Job: clamp a drone's landing-gear tube sideways against a fixed bracket, so that it neither slides nor turns.

Measured from the tube's axis:

- The tube is 16 mm outside, aluminium, 1.5 mm wall, horizontal. It may not be drilled or dented.
- The bracket has a matching half-round seat, 12 mm long. Its flat face stops 0.5 mm short of the axis, with two M4 threads 11.5 mm above and below it, 9 mm deep.
- A shelf of the bracket overhangs 18 mm above the axis. Another plate lies 17 mm below.
- M4 x 20 cap screws are stocked for this joint.

A hard landing pushes the tube up with 600 N, shared between bracket and clamp. The joint is outdoors, in fertiliser dust and rinse water. The drone has four, so 240 are made a year.

A half-round block spreads the grip over the tube's whole half, where a narrow strap would bear on far less of its 1.5 mm wall.

The block is 12 mm long like the bracket's seat, and 32 mm high. That leaves 2 mm under the shelf and 1 mm over the lower plate. Its inner face stands 0.5 mm off the tube's axis, so a 1 mm gap remains and the screws load the tube.

The outer face is 12 mm from the axis, with 4 mm of metal behind the tube. From there an M4 x 20 screw passes 11.5 mm of block and the gap, and has 7.5 mm left in the thread. The holes are 4.5 mm.

It is milled from 6061 as a plain profile and tumbled. The outer edges have R1.

CAD program (CadQuery, mm):

```python
"""Leg saddle. The tube's axis is Z; x points away from the bracket and y up."""

import cadquery as cq

CLEAR = {3: 3.4, 4: 4.5, 5: 5.5, 6: 6.6}
MOUNT_SPLIT = 0.5
LEG_D = 16
HOLDER_T = 12
HOLDER_OUT = 12
LEG_CLAMP_H = 32
LEG_CLAMP_PITCH = 23

saddle = (
    cq.Workplane("XY")
    .box(HOLDER_OUT - MOUNT_SPLIT, LEG_CLAMP_H, HOLDER_T, centered=(False, True, True))
    .translate((MOUNT_SPLIT, 0, 0))
    .edges("|Z and >X")
    .fillet(1)
)
leg = cq.Workplane("XY").circle(LEG_D / 2).extrude(HOLDER_T, both=True)
screws = (
    cq.Workplane("YZ")
    .rarray(1, LEG_CLAMP_PITCH, 1, 2)
    .circle(CLEAR[4] / 2)
    .extrude(HOLDER_OUT, both=True)
)
# The workplane's local x is the part's y, so the screws are turned onto it.
screws = screws.rotate((0, 0, 0), (1, 0, 0), 90)

result = saddle.cut(leg).cut(screws)
```
